- Magnetic core of a three-phase fan motor, with the magnets turning outside it.
- Datum: axis and mid-length.
- Magnet ring: twelve poles, inner radius 29.2 mm, 38 mm long, up to 0.34 T in the gap.
- Speed 2,600 rpm, torque 0.49 Nm.
- Coils: 1,890 turns of 0.315 mm wire in all, laid by a needle that needs a 2 mm lane, over insulation about 1 mm thick.
- Centre: at least 19 mm clear for a moulded bearing carrier.
- A round earth pin of 1.2 mm diameter is pressed in along the axis at radius 27 mm, 240° round from the middle of a tooth.
- The core is later enclosed in moulding compound; winding up to 130 °C.
- 50,000 a year.

Twelve poles at 2,600 rpm make 260 Hz in the iron, so the core is built of thin sheet: 0.5 mm M400-50A, stamped and interlocked in the die to 36 mm.

Nine teeth give each phase three coils of 210 turns. The outside diameter is 57 mm, which leaves a 0.7 mm air gap. Each tooth is 3 mm wide. One pole covers about 15 mm, so the tooth sees at most 15 × 0.34 / 3 = 1.7 T, and a wider one would only take room from the copper. The yoke is at least 3.3 mm thick round a 19.4 mm bore.

Slot mouths of 2.4 mm let the needle through. The tooth tips thin toward the mouths but keep about 1.2 mm there, enough to stamp cleanly.

The earth pin goes into a 1.1 mm square hole. Four flats grip the round pin, and the metal that they displace has the corners to go into.

The model, in FreeCAD:

```python
"""Stator stack."""

import FreeCAD as App
import Part
from FreeCAD import Vector
from math import cos, radians, sin

TEETH = 9
STACK_R = 28.5
STACK_BORE = 19.4
STACK_L = 36
YOKE = 13
SHOE = 26
TOOTH = 3
SLOT_MOUTH = 2.4
PIN_HOLE = 1.1
EARTH_AT = 27
EARTH_ANGLE = 240

BOTTOM = -STACK_L / 2
AXIS = Vector(0, 0, 1)


def polar(r, angle):
    return r * cos(radians(angle)), r * sin(radians(angle))


def prism(flat):
    """Regular prism with a flat facing each tooth."""
    corner = flat / cos(radians(180 / TEETH))
    points = [Vector(*polar(corner, (i + 0.5) * 360 / TEETH), BOTTOM) for i in range(TEETH)]
    return Part.Face(Part.makePolygon(points + points[:1])).extrude(Vector(0, 0, STACK_L))


def bars(start, length, width, first=0):
    """Radial bars, one per tooth, from the radius start outwards."""
    bar = Part.makeBox(length, width, STACK_L, Vector(start, -width / 2, BOTTOM))
    return [bar.rotated(Vector(), AXIS, first + i * 360 / TEETH) for i in range(TEETH)]


def star():
    """Yoke and teeth."""
    # The teeth run 1 mm into the yoke and the shoes
    return prism(YOKE).multiFuse(bars(YOKE - 1, SHOE - YOKE + 2, TOOTH))


def make_stator_stack():
    # Turned so that the cylinder's seam falls in a slot mouth
    stack = Part.makeCylinder(STACK_R, STACK_L, Vector(0, 0, BOTTOM)).rotated(Vector(), AXIS, 180 / TEETH)
    stack = stack.cut(prism(SHOE))
    stack = stack.cut(bars(STACK_R - 3, 6, SLOT_MOUTH, 180 / TEETH))
    stack = stack.fuse(star())
    stack = stack.cut(Part.makeCylinder(STACK_BORE / 2, STACK_L, Vector(0, 0, BOTTOM)))
    x, y = polar(EARTH_AT, EARTH_ANGLE)
    corner = Vector(x - PIN_HOLE / 2, y - PIN_HOLE / 2, BOTTOM)
    stack = stack.cut(Part.makeBox(PIN_HOLE, PIN_HOLE, STACK_L, corner))
    return stack.removeSplitter()


result = make_stator_stack()
Part.show(result)
```
